A robot's quill slides up and down, and a collar near each end limits its travel. One design serves both places; 800 a year.
- The quill is 20 mm across, ground and grooved. Both collars slide on, and the lower one must be adjustable.
- Near the top end a 2 mm wire snap ring sits in a groove, 22 mm across outside, its lower edge 4 mm below the quill's end. It must not be able to spring open.
- The upper collar lands on a polyurethane sleeve, 22 inside and 36 outside, with 6.3 kN when a full load falls.
- The lower one meets a rubber pad, 22 inside and 38 outside, with 650 N.
- The collars pass into bores of 43 mm above and 41 mm below.
- Indoors, lightly greased.

Adjustment calls for a clamp: a ring with one 1.5 mm slit and an M4 screw, 14 mm from the axis. At about 3 kN the screw gives an estimated 1.8 kN of grip. That holds the lower collar's 650 N but not the upper one's 6.3 kN.

So the top face has a recess 22.2 mm across and 4 deep. The snap ring sits on its floor and takes the blow, and the recess wall, 0.1 mm away, keeps the ring from opening.

The collar is 38 mm across, which covers the sleeve, and 10 high. The screw's head lies in a milled seat and ends at radius 19.5, inside the 41 mm bore. It is turned from free-cutting steel, then slit and drilled, and nickel-plated against rust. The lower collar simply leaves its recess empty.

The model, in build123d:

```python
"""Stop collar."""

import math
from build123d import *

CLEAR = {3: 3.4, 4: 4.5, 5: 5.5, 6: 6.6, 8: 9}
LEAD_IN = 0.5
AXIS = [(0, 0)]
UP = (Align.CENTER, Align.CENTER, Align.MIN)
QUILL_D = 20
COLLAR_D, COLLAR_H, COLLAR_SLIT, COLLAR_SCREW_X, COLLAR_SEAT, COLLAR_SEAT_D = 38, 10, 1.5, 14, 5, 7.5
SNAP_RECESS_D = 22.2
SNAP_RECESS = 4


def rounds(d, start, end, points=AXIS, plane=Plane.XY, mode=Mode.ADD):
    """Round bosses from one height of the plane to another."""
    with Locations(*[plane.location * Pos(x, y, min(start, end)) for x, y in points]):
        Cylinder(d / 2, abs(end - start), align=UP, mode=mode)


def holes(d, start, end, points=AXIS, plane=Plane.XY):
    rounds(d, start, end, points, plane, Mode.SUBTRACT)


def block(x0, x1, y0, y1, z0, z1, mode=Mode.ADD):
    with Locations(((x0 + x1) / 2, (y0 + y1) / 2, (z0 + z1) / 2)):
        Box(abs(x1 - x0), abs(y1 - y0), abs(z1 - z0), mode=mode)


def outline(points):
    """A polygon; a third number at a corner is its radius."""
    with BuildSketch() as shape:
        turn = sum(a[0] * b[1] - a[1] * b[0] for a, b in zip(points, [*points[1:], points[0]]))
        Polygon(*[p[:2] for p in (points if turn > 0 else points[::-1])], align=None)
        for x, y, r in (p for p in points if len(p) == 3):
            fillet(shape.vertices().sort_by_distance((x, y, 0))[0], r)
    return shape.sketch


def chamfered(points):
    """A lathe profile of (radius, height); a third number at a corner is its chamfer."""
    out = []
    for k, (r, z, *size) in enumerate(points):
        for near in (points[k - 1], points[(k + 1) % len(points)]) if size else ():
            share = size[0] / math.dist((r, z), near[:2])
            out.append((r + (near[0] - r) * share, z + (near[1] - z) * share))
        out += [] if size else [(r, z)]
    return out


def turn(points, mode=Mode.ADD):
    revolve(Plane.XZ * outline(chamfered(points)), Axis.Z, mode=mode)


ACROSS = Plane(origin=(0, 0, 0), x_dir=(1, 0, 0), z_dir=(0, -1, 0))  # sketch in x and z; heights run to -y
COLLAR_PROFILE = [
    (QUILL_D / 2, 0, 0.3), (QUILL_D / 2, COLLAR_H - SNAP_RECESS), (SNAP_RECESS_D / 2, COLLAR_H - SNAP_RECESS), (SNAP_RECESS_D / 2, COLLAR_H, 0.3),
    (COLLAR_D / 2, COLLAR_H, LEAD_IN), (COLLAR_D / 2, 0, LEAD_IN)]
COLLAR_SCREW = [(COLLAR_SCREW_X, COLLAR_H / 2)]

with BuildPart() as collar:
    turn(COLLAR_PROFILE)
    block(0, COLLAR_D, -COLLAR_SLIT / 2, COLLAR_SLIT / 2, 0, COLLAR_H, Mode.SUBTRACT)
    holes(4, -COLLAR_D, 0, COLLAR_SCREW, ACROSS)
    holes(CLEAR[4], 0, COLLAR_SEAT, COLLAR_SCREW, ACROSS)
    with BuildSketch(ACROSS.offset(COLLAR_SEAT)):
        SlotCenterPoint((COLLAR_D / 2, COLLAR_H / 2), COLLAR_SCREW[0], COLLAR_SEAT_D)
    extrude(amount=COLLAR_D, mode=Mode.SUBTRACT)

result = collar.part
```
